- End stop on each of the two main shafts of a camera head: it clamps bearings, spacer and worm wheel against the shaft's far shoulder.
- Shaft: 17 mm across, with a central M4 thread for a countersunk screw. It ends 0.3 mm below the stack.
- On one shaft the cap presses on a wheel hub, 17 mm in the bore and 23 across.
- On the other it presses on a bearing's inner ring, 17 in the bore and 19.9 across. The bearing's outer parts must stay free.
- A shelf lies 3 mm above the stack on one shaft.
- Clamping force: about 1,000 N. Dry and greasy inside.
- 3,000 a year.

Both shafts can share one cap if it suits the tighter place. That is the bearing: the cap is 19.9 mm across, as wide as the inner ring, so it bears on all of that ring and touches nothing outside it. On the wheel's hub the same rim is enough.

The height is set by the screw and the shelf. An M4 countersunk head is 2.48 mm deep. A 2.5 mm cap takes it flush, and 0.5 mm stays free under the shelf. The shaft's end lies 0.3 mm lower, so the force goes into the stack.

Stainless 303 bar is turned, drilled and countersunk in one chucking, which keeps the screw central. After parting off, the side that bears is faced flat.

CAD program (build123d, mm):

```python
"""Shaft cap."""

from build123d import *

SMALL = (17, 19.9, 26, 5)
SHAFT_CAP_T = 2.5
CLEAR = {2: 2.4, 2.5: 2.9, 3: 3.4, 4: 4.5}
SUNK_HEAD = {2.5: (5.6, 1.55, 1.5), 3: (6.72, 1.86, 2), 4: (8.96, 2.48, 2.5)}
UP = (Align.CENTER, Align.CENTER, Align.MIN)
DOWN = (Align.CENTER, Align.CENTER, Align.MAX)
CUT = Mode.SUBTRACT


def bore(d, depth):
    Cylinder(d / 2, depth, align=DOWN, mode=CUT)


def countersunk(d, depth, hole=None):
    bore(hole or CLEAR[d], depth)
    Cone(d / 2, SUNK_HEAD[d][0] / 2, SUNK_HEAD[d][1], align=DOWN, mode=CUT)


with BuildPart() as cap:  # clamps the inner rings, the spacer and the wheel against the shaft's shoulder
    Cylinder(SMALL[1] / 2, SHAFT_CAP_T, align=UP)
    with Locations((0, 0, SHAFT_CAP_T)):
        countersunk(4, SHAFT_CAP_T)

result = cap.part
```
